In a pallet truck's fork, a crank pushes a long rod that swings the load rollers down. This part joins rod and crank.

- Datum: the crank pin's axis. The pin is 25 mm and slides in by hand; a small plate holds it, with an M6 screw 22 mm from the axis toward the rod.
- The crank is 30 mm thick and turns about 28°. Its edge sweeps up to 55 mm from the axis toward the rod.
- The rod's end is M24 x 2 and enters 26 mm. Turning the rod levels the fork, and a lock nut then bears on this part.
- It passes an opening in a plate, 62 mm wide and 53 mm high.
- Thrust is 39 kN, and 60 kN with the load off centre.
- Floor dust; 600 a year.

The opening limits the section, so I choose 56 mm wide by 45 mm high, which leaves 3 mm a side. A slot of 32 mm takes the 30 mm crank and leaves two 12 mm ears.

The slot runs 61 mm from the pin's axis, to stay clear of the crank's sweep. Its 7 mm corners soften the change into the solid end.

- **Under the pin:** 60,000/(2 x 12 x 25) = 100 MPa at worst.
- **Ears:** weakest at the M6 hole, where 2 x 12 x 39 = 936 mm² carry 64 MPa.
- **Thread:** 30 mm of solid steel takes the rod's 26 mm and leaves some for adjustment. The flat end at 91 mm seats the lock nut.

S355 is strong enough, so bright flat bar can be sawn and milled without heat treatment, then zinc plated against rust. The ears are rounded about the pin, and both are tapped, so one piece fits either fork.

The part in build123d (millimetres):

```python
"""Clevis. Z is the pin's axis; the rod enters along X."""

from build123d import *

PIN_D = 25
LUG_T = 12
GAP = 32
KEEPER_R = 22
KEEPER_THREAD = 6
ROD_THREAD = 24
CLEVIS_H, CLEVIS_SLOT, CLEVIS_R, CLEVIS_L = 45, 61, 7, 91
LEAD_IN = 0.5


def outline(corners):
    """A face through corners (x, y) or (x, y, radius)."""
    with BuildSketch(mode=Mode.PRIVATE) as sketch:
        with BuildLine():
            Polyline(*[c[:2] for c in corners], close=True)
        make_face()
        for c in corners:
            if len(c) > 2 and c[2]:
                fillet(sketch.vertices().sort_by_distance((c[0], c[1], 0))[0], c[2])
    face = sketch.sketch.face()
    return face if face.normal_at().Z > 0 else -face


def window(x0, y0, x1, y1, radius):
    return [(x0, y0, radius), (x1, y0, radius), (x1, y1, radius), (x0, y1, radius)]


def bore(d, length):
    """The room of a reamed hole from z = 0 up, with a lead-in at both ends."""
    r = d / 2
    return turned([(0, 0), (r + LEAD_IN, 0), (r, LEAD_IN), (r, length - LEAD_IN), (r + LEAD_IN, length), (0, length)])


def turned(corners):
    """A round piece from its half section (radius, z)."""
    with BuildPart() as part:
        with BuildSketch(Plane.XZ):
            add(outline(corners))
        revolve(axis=Axis.Z)
    return part.part


def facing(point, way, x_dir=None):
    """The place at a point whose Z points along way."""
    return Plane(point, x_dir=x_dir or ((0, 1, 0) if abs(way[0]) > 0.5 else (1, 0, 0)), z_dir=way).location


LINK_GRIP = GAP + 2 * LUG_T

half = CLEVIS_H / 2
with BuildPart() as clevis:
    with BuildSketch():
        Circle(half)
        Rectangle(CLEVIS_L, CLEVIS_H, align=(Align.MIN, Align.CENTER))
    extrude(amount=LINK_GRIP / 2, both=True)
    add(Pos(0, 0, -LINK_GRIP / 2) * bore(PIN_D, LINK_GRIP), mode=Mode.SUBTRACT)
    with BuildSketch(Plane.XZ):
        add(outline(window(-2 * half, -GAP / 2, CLEVIS_SLOT, GAP / 2, CLEVIS_R)))
    extrude(amount=CLEVIS_H, both=True, mode=Mode.SUBTRACT)
    with Locations(facing((CLEVIS_L, 0, 0), (1, 0, 0))):
        Hole(ROD_THREAD / 2, CLEVIS_L - CLEVIS_SLOT + 1)
    with Locations((KEEPER_R, 0)):
        Cylinder(KEEPER_THREAD / 2, 2 * LINK_GRIP, mode=Mode.SUBTRACT)

result = clevis.part
```
